Fitters reach the inside of a robot's torso through its back, so this cover must draw off straight backward while arms and collar stay in place. We need 100 a year. Heights are from the floor, other sizes from the neck's axis. The torso is 176 mm to each side and 161 back at 830 mm height, 149 and 131 at 1,040 mm, and 104 and 96 at 1,175 mm. The front cover meets it in the plane through the neck. A steel bar for each arm leaves sideways, 3.5 to 28.5 mm behind that plane and 1,098 to 1,110 mm up, with a 3 mm cable 4.5 mm beneath the left one. The collar's edge is at 1,185 mm. A switch housing, 150 x 72 mm, is bonded on at 1,030 mm height; its switches reach inward, and staff press them with 40 N. M4 threads for fixing wait inside at 50 mm to each side, 842 and 1,134 mm up, and can be 2 mm out of place.

Everything here follows from drawing the cover off backward past fixed arms. The way through for each arm is a notch open to the front edge, so the cover slides off round the bar. It is 31 mm deep and runs from 1,086 to 1,113 mm, which leaves 2.5 mm behind the bar, 3 mm above it, and room for the cable below.

The top edge stops at 1,184.5 mm, just under the collar's edge, so nothing hooks. The front edge stops 0.2 mm short of the middle plane.

At this volume the shell is vacuum formed from 6 mm ABS sheet, with 2 degrees of draft from the seam. Over the tool and its two closed ends the sheet stretches to about 2.1 times its area, which leaves close to the 3 mm wall drawn, on average; a 3 mm sheet would thin to about 1.4 mm. Notches and window are routed afterwards. The window for the switches is 130 x 52 mm and leaves a 10 mm border all round, on which the housing is bonded and which takes the press on the button. Four 8 mm holes give the M4 screws 2 mm of play each way; they need heavy washers to cover them.

CAD program (CadQuery, mm):

```python
"""Torso back."""

import math
import cadquery as cq

TORSO = ((830, 176, 161, 161, 2.3, 2.3), (900, 170, 155, 152, 2.35, 2.35), (966, 162, 147, 143, 2.45, 2.4),
         (1040, 149, 137, 131, 2.55, 2.45), (1100, 134, 126, 119, 2.6, 2.45), (1145, 119, 118, 108, 2.6, 2.4),
         (1175, 104, 108, 96, 2.5, 2.3), (1197, 85, 89, 79, 2.35, 2.2))
DRAFT = math.tan(math.radians(2))  # each half leans in from the side seam
WALL = 3
SEAM = 0.2  # each half ends this far from the middle plane
TORSO_FOOT = 830
COVER_HOLE = 8
BACK_SCREWS = [(x, z) for x in (-50, 50) for z in (1134, 842)]
POD_AT = (0, 145, 1030)
POD_WINDOW = (130, 52, 10)
COLLAR_EDGE = 1185
BACK_TOP = COLLAR_EDGE - 0.5  # the torso's back draws off under the collar
ROOT_NOTCH = (31, 1086, 1113)  # depth, bottom and top of the arms' way through the torso
FAR = 2000


def peg(point, way, d, length, start=0):
    """A cylinder along way, from start to start + length beyond the point."""
    return cq.Workplane(cq.Plane(origin=point + way * start, normal=way)).circle(d / 2).extrude(length)


def row_at(rows, z):
    """The sizes at any height, on smooth curves through the rows."""
    def rate(i):
        a, b = rows[max(i - 1, 0)], rows[min(i + 1, len(rows) - 1)]
        return [(v - u) / (b[0] - a[0]) for u, v in zip(a, b)]

    k = min(max(sum(r[0] <= z for r in rows) - 1, 0), len(rows) - 2)
    h = rows[k + 1][0] - rows[k][0]
    t = (z - rows[k][0]) / h
    if not 0 <= t <= 1:
        end = k + (t > 1)
        return [v + r * (z - rows[end][0]) for v, r in zip(rows[end], rate(end))]
    return [(1 + 2 * t) * (1 - t) ** 2 * a + t * (1 - t) ** 2 * h * p + t * t * (3 - 2 * t) * b + t * t * (t - 1) * h * q
            for a, b, p, q in zip(rows[k], rows[k + 1], rate(k), rate(k + 1))]


def skin_point(rows, side, z, turn):
    """A point of the front (side -1) or back (1); turn runs from -90 at the right seam to 90 at the left."""
    _, half, *sizes = row_at(rows, z)
    deep, full = sizes[side > 0], sizes[2 + (side > 0)]
    s, c = math.sin(math.radians(turn)), math.cos(math.radians(turn))
    r = (abs(s) ** full + abs(c) ** full) ** (-1 / full)
    return cq.Vector((half - DRAFT * deep * r * c) * r * s, side * deep * r * c, z)


def skin_normal(rows, side, z, turn):
    across = skin_point(rows, side, z, turn + 0.01) - skin_point(rows, side, z, turn - 0.01)
    up = skin_point(rows, side, z + 0.1, turn) - skin_point(rows, side, z - 0.1, turn)
    return (up.cross(across) * side).normalized()


def skin_spot(rows, side, x, z):
    """The point of the skin at x and z, and the way out."""
    low, high = -90, 90
    for _ in range(30):
        turn = (low + high) / 2
        low, high = (turn, high) if skin_point(rows, side, z, turn).x < x else (low, turn)
    return skin_point(rows, side, z, turn), skin_normal(rows, side, z, turn)


def skin_curve(rows, side, z, depth):
    """The level curve at z that lies a depth under the skin, from seam to seam."""
    points = []
    for turn in range(-90, 91, 6):
        source = z
        for _ in range(3):
            source = z + depth * skin_normal(rows, side, source, turn).z
        p = skin_point(rows, side, source, turn) - skin_normal(rows, side, source, turn) * depth
        points.append(cq.Vector(p.x, p.y * (abs(turn) < 90), z))
    return cq.Edge.makeSpline(points, parameters=list(range(len(points))))


def skin_levels(rows):
    heights = [r[0] for r in rows]
    inner = [a + (b - a) * k / 2 for a, b in zip(heights, heights[1:]) for k in (0, 1)]
    return [heights[0] - 20, *inner, heights[-1], heights[-1] + 10]


def skin(rows, depth):
    """The solid whose face lies a depth under the skin; a negative depth stands proud."""
    wires = [cq.Wire.assembleEdges([skin_curve(rows, side, z, depth) for side in (-1, 1)])
             for z in skin_levels(rows)]
    return cq.Workplane(obj=cq.Solid.makeLoft(wires))


def rounded_window(width, height, radius, z):
    """The prism of a rounded window through the back."""
    return (
        cq.Workplane("XY")
        .box(width, 400, height, centered=(True, False, True))
        .edges("|Y").fillet(radius)
        .translate((0, 0, z))
    )


def root_notch():
    """The arms' way through the back half."""
    deep, low, high = ROOT_NOTCH
    return (
        cq.Workplane("XY")
        .box(400, 2 * deep, high - low)
        .edges("|X").fillet(5.5)
        .translate((0, 0, (low + high) / 2))
    )


back_half = (
    cq.Workplane("XY")
    .box(2 * FAR, FAR, BACK_TOP - TORSO_FOOT, centered=(True, False, False))
    .translate((0, SEAM, TORSO_FOOT))
)

back = (
    skin(TORSO, 0)
    .intersect(back_half)
    .cut(skin(TORSO, WALL))
    .cut(root_notch())
    .cut(rounded_window(*POD_WINDOW, POD_AT[2]))
)
for spot in BACK_SCREWS:
    back = back.cut(peg(*skin_spot(TORSO, 1, *spot), COVER_HOLE, 20, -10))

result = back
```
